This sheet shuts the right end and underside of a mains terminal box on the back of a power shelf. Dimensions start from the shelf's centre line, at floor level, on the rear wall's outer face; left is as seen from the front.

The box's other half has a top whose underside is at 105.8 mm, reaching 88 mm right, and a low floor at 23 mm that begins 80 mm left. Terminals come through the wall in two openings whose lower edges are at 52.7 mm. Nothing may pass 90 mm right, where another box stands. A flat cover closes the box 53 mm behind the wall, and one of its M3 screws lands here, 39 mm right at 50.5 mm height. The sheet carries no load but its share of the cover. We need 2,000 a year.

The piece is a strip of 1.2 mm DC01 steel with two bends: down the end wall, along the high floor, and down a step to the low floor beside it. The end wall stands 88 mm right, 2 mm clear of the next box, and tucks under the top.

The high floor lies at 43 mm, which leaves 8.5 mm between its upper face and the terminal openings. Its weld foot against the wall uses that room: it is 150 mm long but only 9 mm high, so it ends at 52 mm, just under them.

At the rear edge a tab 20 mm wide turns up behind the cover and holds a pressed M3 nut for the one screw. A smaller tab, 10 mm wide, turns down from the same edge. Each tab has reliefs at its ends so that the bend doesn't tear the sheet. It is laser cut, bent and nickel plated before it is welded.

The part in FreeCAD (millimetres):

```python
"""AC floor. End wall, high floor and step of the AC box, with the small tab under its edge.

x runs to the rear, and the rear wall's outer face lies at x = 296 (DEPTH); y runs to the left from the centre line, and z up from floor level.
"""

import FreeCAD as App
import Part
from FreeCAD import Vector

DEPTH = 296
T = 1.2
RELIEF = 1.5
AC_X, AC_Y, AC_Z, AC_STEP = 349, (-88, 124), (23, 107), (80, 43)
AC_SCREWS = ((-39, 99.5), (87, 99.5), (-39, 50.5), (87, 30.5))
GRIP_X = 323
CLINCH = {3: 4.2, 4: 5.4, 5: 6.4}  # holes for clinch nuts


def place(axis, point, d):
    """A point of an outline in the two other axes, at d along x or y."""
    return Vector(d, point.x, point.y) if axis == "x" else Vector(point.x, d, point.y)


def prism(axis, outline, lo, hi):
    """An outline in the two other axes, drawn along x or y from lo to hi."""
    points = [place(axis, p, lo) for p in outline]
    face = Part.Face(Part.makePolygon([*points, points[0]]))
    return face.extrude(place(axis, Vector(0, 0, 0), hi - lo))


def strip(axis, corners, lo, hi, t=T):
    """Bent sheet: one face runs through the corners, and the metal lies on its left."""
    points = [Vector(c[0], c[1], 0) for c in corners]
    lefts = [Vector(a.y - b.y, b.x - a.x, 0).normalize() for a, b in zip(points, points[1:])]
    miters = [(a + b) * (1 / (1 + a.dot(b))) for a, b in zip(lefts, lefts[1:])]
    others = [p + s * t for p, s in zip(points, (lefts[0], *miters, lefts[-1]))]
    body = prism(axis, [*points, *others[::-1]], lo, hi)
    for p, q, a, b in zip(points[1:], others[1:], lefts, lefts[1:]):
        for corner, radius in zip((p, q) if a.cross(b).z > 0 else (q, p), (2 * t, t)):
            middle = place(axis, corner, (lo + hi) / 2)
            nearest = min(body.Edges, key=lambda e: e.CenterOfMass.distanceToPoint(middle))
            body = body.makeFillet(radius, [nearest])
    return body


def tab(body, corners, lo, hi):
    """A flange that ends inside an edge, with a relief at each end."""
    size = 5.5 * T
    x, z = corners[1]
    corner = Vector(x - size / 2, lo - RELIEF, z - size / 2)
    notch = Part.makeBox(size, hi - lo + 2 * RELIEF, size, corner)
    return body.cut(notch).fuse(strip("y", corners, lo, hi)).removeSplitter()


step_y, z = AC_STEP
y = AC_SCREWS[2][0]
floor = strip("x", [(AC_Y[0], AC_Z[1] - T), (AC_Y[0], z), (step_y - T, z), (step_y - T, AC_Z[0])], DEPTH, AC_X)
floor = tab(floor, [(DEPTH, z + 9), (DEPTH, z), (GRIP_X, z)], AC_Y[0] + 8, 70)  # weld foot
floor = tab(floor, [(GRIP_X, z), (AC_X, z), (AC_X, z + 14)], y - 10, y + 10)
floor = tab(floor, [(GRIP_X, z), (AC_X - T, z), (AC_X - T, z - 7)], 50, 60)
floor = floor.cut(
    Part.makeCylinder(CLINCH[3] / 2, T, Vector(AC_X - T, *AC_SCREWS[2]), Vector(1, 0, 0))
)

result = floor
Part.show(result)
```
